Closes the upper end of a gripper's air cylinder, stops the piston and centres the gripper on a robot's adapter plate. Depths are below the housing's mounting face, in mm.

- Housing mouth: 34 H7, down to 4.6. Below it the bore is 30 H7, with a 0.5 lead-in.
- Retaining ring: in the mouth, from 1.5 to 3.0 deep, leaving 28 free inside.
- Piston: its flat 16 mm boss must stop at 8.0.
- Adapter plate: lies on the housing's face; its 22 mm spigot is 3 long and must be centred on the bore.
- Seal: O-ring 27 x 1.5 in the 30 bore.
- Upward load: 8 bar over the bore, or 643 N from the piston.
- Must come out with ring pliers.
- Dry, dusty air, 5 to 60 °C; handled during mounting. One per gripper, 1,000 a year.

Turning suits a part that must put three diameters on one axis. Stainless 303 cuts freely and needs no coating that would change the fits.

A 33.98 mm flange, 1.5 thick, centres the cover in the mouth and bears up against the ring. Below it the 29.96 mm body enters the bore. Its groove, 27.6 mm at the root, squeezes the 1.5 mm O-ring by 20%. A 0.7 mm land under the flange keeps the seal below the bore's lead-in.

The flat underside is the piston's stop. A 26 mm boss passes up through the ring and ends 0.2 mm under the mounting face, so the adapter bears on the housing and not on the cover. The 22 H7 recess in it is 3 mm deep, which with that 0.2 mm clears the spigot's end. It leaves a 4.8 mm floor against the piston.

The part in build123d (millimetres):

```python
"""End cover. The origin is in the middle of its underside, 8.0 below the housing's mounting face, and Z points up towards that face.

TOP_Z, RING_TOP_Z, STOP_Z, PISTON_Z and COVER_Z are heights above the gripper's lower end."""

from build123d import *

LEAD_IN = 0.3
DRILL_POINT = 0.3  # length of a 118 degree point, in diameters
STROKE = 10  # of the piston, and of each jaw
TOP_Z = 83
MOUTH_D = 34  # H7, the register for the end cover
RING_TOP_Z = 81.5
BORE_D = 30
STOP_Z = 52.5
PISTON_Z = STOP_Z + STROKE
PISTON_BOSS_H = 12.5
COVER_Z = PISTON_Z + PISTON_BOSS_H
COVER_FIT, COVER_GROOVE_D, COVER_GROOVE_W = 0.04, 27.6, 2
COVER_FLANGE_D, COVER_FLANGE, COVER_CHAMFER = MOUTH_D - 0.02, 1.5, 0.2
COVER_LAND = 0.7  # keeps the seal below the bore's lead-in
COVER_BOSS_D, CENTRING_D, CENTRING_DEEP = 26, 22, 3  # centring recess 22 H7
RING_T = 1.5
COVER_SUNK = 0.2  # under the mounting face, so that the adapter bears on the housing
COVER_H = TOP_Z - COVER_SUNK - COVER_Z
COVER_FLANGE_H = RING_TOP_Z - RING_T - COVER_FLANGE - COVER_Z
COVER_GROOVE_H = COVER_FLANGE_H - COVER_LAND - COVER_GROOVE_W


def drilled(steps, point=True, lead_in=LEAD_IN):
    """A hole that runs down from z = 0 in steps of (diameter, depth), with a chamfered mouth and the drill's point."""
    outline, top = [(0, 0), (steps[0][0] / 2 + lead_in, 0)], lead_in
    for d, depth in steps:
        outline += [(d / 2, -top), (d / 2, -depth)]
        top = depth
    outline.append((0, -top - point * DRILL_POINT * steps[-1][0]))
    with BuildPart() as hole:
        with BuildSketch(Plane.XZ):
            Polygon(*dict.fromkeys(outline), align=None)
        revolve(axis=Axis.Z)
    return hole.part


STANDING = (Align.CENTER, Align.CENTER, Align.MIN)

with BuildPart() as cover:
    Cylinder((BORE_D - COVER_FIT) / 2, COVER_FLANGE_H, align=STANDING)
    chamfer(cover.edges().sort_by(Axis.Z)[0], LEAD_IN)
    with BuildSketch(Plane.XY.offset(COVER_GROOVE_H)):
        Circle(BORE_D / 2)
        Circle(COVER_GROOVE_D / 2, mode=Mode.SUBTRACT)
    extrude(amount=COVER_GROOVE_W, mode=Mode.SUBTRACT)
    with Locations((0, 0, COVER_FLANGE_H)):
        Cylinder(COVER_FLANGE_D / 2, COVER_FLANGE, align=STANDING)
    flange_rims = cover.edges().filter_by(GeomType.CIRCLE).group_by(SortBy.RADIUS)[-1]
    chamfer(flange_rims.sort_by(Axis.Z)[0], COVER_CHAMFER)
    Cylinder(COVER_BOSS_D / 2, COVER_H, align=STANDING)
    chamfer(cover.edges().sort_by(Axis.Z)[-1], LEAD_IN)
    with Locations((0, 0, COVER_H)):
        add(drilled([(CENTRING_D, CENTRING_DEEP)], point=False), mode=Mode.SUBTRACT)

result = cover.part
```
